This removable cover closes the right side of an outdoor patrol robot over two flat facets. From a datum on the floor at the robot's middle, as (outward, rearward, up) in mm, the upper facet's outer corners are (282, −87, 893), (287, 240, 955), (327, 418, 602) and (310, −323, 519). The lower facet runs from the last two to (233, 433, 426) and (237, −325, 381). Above, the 2 mm roof edge slopes inward at 44° to the upper facet, open underneath. Flanges of the neighbouring panels lie 2 mm inside the outer faces, with M5 nuts at (rearward, up): (−76, 870), (−145, 760), (−215, 650), (−284, 540), (−312, 495), (405, 565), (415, 452), (257, 570) and (135, 431). A rubber seal pushes outward along the lower edge. Rain and knocks; 20 a year.

Both facets are flat and share one straight edge, so one folded sheet can cover them. At 20 a year that beats any mould. I take 2 mm 5052, which fills the step in front of the neighbours' flanges, folds at a 2 mm radius and is powder coated. The crease of about 34° stiffens the large faces.

The top has no screws. A flange about 16 mm wide, folded to the slope of the roof edge, hooks under it from below and sheds water at the joint. It stops a few millimetres short of the facet's ends, clear of the corners.

Nine 5.5 mm holes match the nuts. Four hold the front edge, and five hold the lower facet, where the seal pushes. The upper facet's rear edge only rests on its flange, which keeps that side clean but leaves it loose. The loosest edge is the lower one in front of the nut at (135, 431): it runs about 460 mm with no screw close by, its front corner lies 130 mm from the nearest one, and the seal pushes it outward. On the first robot, check there that the edge doesn't bow away from the seal. Free edges stand back 1.2 mm at the seams, so coated panels don't rub.

CAD program (OpenSCAD, mm):

```openscad
// Right panel.

$fn = 96;
EPS = 0.01;

CLEAR_5 = 5.5;
SKIN = 2;
SKIN_BEND = 2;  // inner bend radius
SEAM = 1.2;     // set-back of an edge at a seam
BROW = [146, -256, 893];  // front panel, upper corner
CHIN = [188, -582, 370];  // front panel, lower corner
SEAM_FRONT = [282, -87, BROW.z];  // side panel, upper corners
SEAM_REAR = [287, 240, 955];
CREASE_FRONT_YZ = [-323, 519];
CREASE_REAR_YZ = [418, 602];
HEM_FRONT_Y = -520;
HEM_SPLIT_Y = -325;
HEM_REAR_YZ = [433, 426];
TAIL_TIP = [268, 578, 556];
ROOF_Z = 953;      // the roof's front edge; it rises to the rear
ROOF_SLOPE = 9.5;
ROOF_CORNER = [202, 240];
TUCK = 12;
SIDE_SCREW_Z = [870, 760, 650, 540];
SIDE_SCREW_IN = 14;
SKIRT_SCREW_Z = [565, 452];
SKIRT_SCREWS_YZ = [[257, 570], [135, 431]];
SPLIT_SCREW_YZ = [-312, 495];
INSIDE = [0, 0, 700];

// A plane is [point, unit normal].
function unit(v) = v / norm(v);

// The plane through three points, facing away from the point inside.
function through(a, b, c) =
    let (n = unit(cross(b - a, c - a)))
    [a, n * (a - INSIDE) > 0 ? n : -n];

// The plane through two points that runs straight across the robot.
function across(a, b) = through(a, b, a + [100, 0, 0]);

function shifted(plane, d) = [plane[0] + d * plane[1], plane[1]];
function at_x(x) = [[x, 0, 0], [1, 0, 0]];
function at_y(y) = [[0, y, 0], [0, 1, 0]];
function at_z(z) = [[0, 0, z], [0, 0, 1]];

// Where three planes meet.
function corner(a, b, c) =
    (cross(b[1], c[1]) * (a[1] * a[0])
     + cross(c[1], a[1]) * (b[1] * b[0])
     + cross(a[1], b[1]) * (c[1] * c[0])) / (a[1] * cross(b[1], c[1]));

// The point of a plane that has the y and z given.
function point_yz(plane, yz) = corner(plane, at_y(yz[0]), at_z(yz[1]));

function bend_angle(a, b) = acos(a[1] * b[1]);
function setback(a, b) = (SKIN_BEND + SKIN) * tan(bend_angle(a, b) / 2);

// Corners of a wall between four planes; edge i runs from corner i along bounds[i], set back by backs[i].
function outline(plane, bounds, backs) =
    let (
        points = [for (i = [0:3]) corner(plane, bounds[(i + 3) % 4], bounds[i])],
        turn = sign(cross(points[1] - points[0], points[2] - points[1]) * plane[1]),
        rims = [for (i = [0:3])
            let (inward = turn * unit(cross(plane[1], points[(i + 1) % 4] - points[i])))
            [points[i] + backs[i] * inward, inward]]
    )
    [for (i = [0:3]) corner(plane, rims[(i + 3) % 4], rims[i])];

function edge(points, i) = [points[i], points[(i + 1) % 4]];

// Level direction in a plane.
function level(plane) = unit(cross([0, 0, 1], plane[1]));

FRONT = across(BROW, CHIN);
CHEEK = through(BROW, CHIN, SEAM_FRONT);
CREASE_FRONT = point_yz(CHEEK, CREASE_FRONT_YZ);
HEM_FRONT = point_yz(CHEEK, [HEM_FRONT_Y, CHIN.z]);
FLANK = through(SEAM_FRONT, SEAM_REAR, CREASE_FRONT);
CREASE_REAR = point_yz(FLANK, CREASE_REAR_YZ);
SKIRT = through(CREASE_FRONT, CREASE_REAR, HEM_FRONT);
HEM_REAR = point_yz(SKIRT, HEM_REAR_YZ);
HEM = across(HEM_FRONT, HEM_REAR);
SKIRT_SPLIT = across(CREASE_FRONT, corner(SKIRT, HEM, at_y(HEM_SPLIT_Y)));
QUARTER = through(SEAM_REAR, CREASE_REAR, TAIL_TIP);
SKIRT_END = across(CREASE_REAR, HEM_REAR);
ROOF = [corner(FRONT, at_x(0), at_z(ROOF_Z)), [0, -sin(ROOF_SLOPE), cos(ROOF_SLOPE)]];
EAVE = through(SEAM_FRONT, SEAM_REAR, corner(ROOF, at_x(ROOF_CORNER.x), at_y(ROOF_CORNER.y)));
HOOK = shifted(EAVE, -SKIN);  // outer plane of the flange under the roof edge

FLANK_SCREWS = [for (z = SIDE_SCREW_Z) corner(FLANK, shifted(CHEEK, -SIDE_SCREW_IN), at_z(z))];
SKIRT_SCREWS = [
    for (z = SKIRT_SCREW_Z) corner(SKIRT, shifted(SKIRT_END, -SIDE_SCREW_IN - 2), at_z(z)),
    for (yz = SKIRT_SCREWS_YZ) point_yz(SKIRT, yz)
];
SPLIT_SCREWS = [point_yz(SKIRT, SPLIT_SCREW_YZ)];

// Moves children to a point, with their x and z axes along the directions given.
module place(o, x, z) {
    y = cross(z, x);
    multmatrix([
        [x.x, y.x, z.x, o.x],
        [x.y, y.y, z.y, o.y],
        [x.z, y.z, z.z, o.z],
        [0, 0, 0, 1]
    ])
        children();
}

module wall(plane, points) {
    x = level(plane);
    y = cross(plane[1], x);
    o = points[0];
    place(o, x, plane[1])
        translate([0, 0, -SKIN])
            linear_extrude(height = SKIN)
                polygon([for (p = points) [(p - o) * x, (p - o) * y]]);
}

// An arc from the x axis, with short straight tails that run into the walls.
function bend_arc(r, angle, steps = 24) = [
    [r, -EPS],
    for (i = [0:steps]) r * [cos(angle * i / steps), sin(angle * i / steps)],
    r * [cos(angle), sin(angle)] + EPS * [-sin(angle), cos(angle)]
];

// A round bend from wall a to wall b, as long as their edges run side by side.
module bend(a, b, edge_a, edge_b) {
    way = unit(cross(a[1], b[1]));
    start = max(min(edge_a[0] * way, edge_a[1] * way), min(edge_b[0] * way, edge_b[1] * way));
    end = min(max(edge_a[0] * way, edge_a[1] * way), max(edge_b[0] * way, edge_b[1] * way));
    angle = bend_angle(a, b);
    outer = bend_arc(SKIN_BEND + SKIN, angle);
    inner = bend_arc(SKIN_BEND, angle);
    place(edge_a[0] + way * (start - edge_a[0] * way) - a[1] * (SKIN_BEND + SKIN), a[1], way)
        linear_extrude(height = end - start)
            polygon(concat(outer, [for (i = [len(inner) - 1:-1:0]) inner[i]]));
}

// Holes from each spot on a plane down through the sheet.
module drill(plane, spots, diameter) {
    for (p = spots)
        place(p, level(plane), plane[1])
            translate([0, 0, -SKIN - EPS])
                cylinder(d = diameter, h = SKIN + 2 * EPS);
}

// Flank and skirt; a flange along its top hooks under the roof edge.
module left_panel() {
    flank = outline(FLANK, [HOOK, CHEEK, SKIRT, QUARTER],
                    [setback(FLANK, HOOK), SEAM, setback(FLANK, SKIRT), SEAM]);
    skirt = outline(SKIRT, [FLANK, SKIRT_SPLIT, HEM, SKIRT_END],
                    [setback(FLANK, SKIRT), SEAM, SEAM, SEAM]);
    hook = outline(HOOK, [FLANK, at_y(SEAM_FRONT.y + 6), shifted(FLANK, -TUCK), at_y(SEAM_REAR.y - 8)],
                   [setback(FLANK, HOOK), SEAM, SEAM, SEAM]);
    difference() {
        union() {
            wall(FLANK, flank);
            wall(SKIRT, skirt);
            wall(HOOK, hook);
            bend(FLANK, SKIRT, edge(flank, 2), edge(skirt, 0));
            bend(FLANK, HOOK, edge(flank, 0), edge(hook, 0));
        }
        drill(FLANK, FLANK_SCREWS, CLEAR_5);
        drill(SKIRT, concat(SKIRT_SCREWS, SPLIT_SCREWS), CLEAR_5);
    }
}

mirror([1, 0, 0])
    left_panel();
```
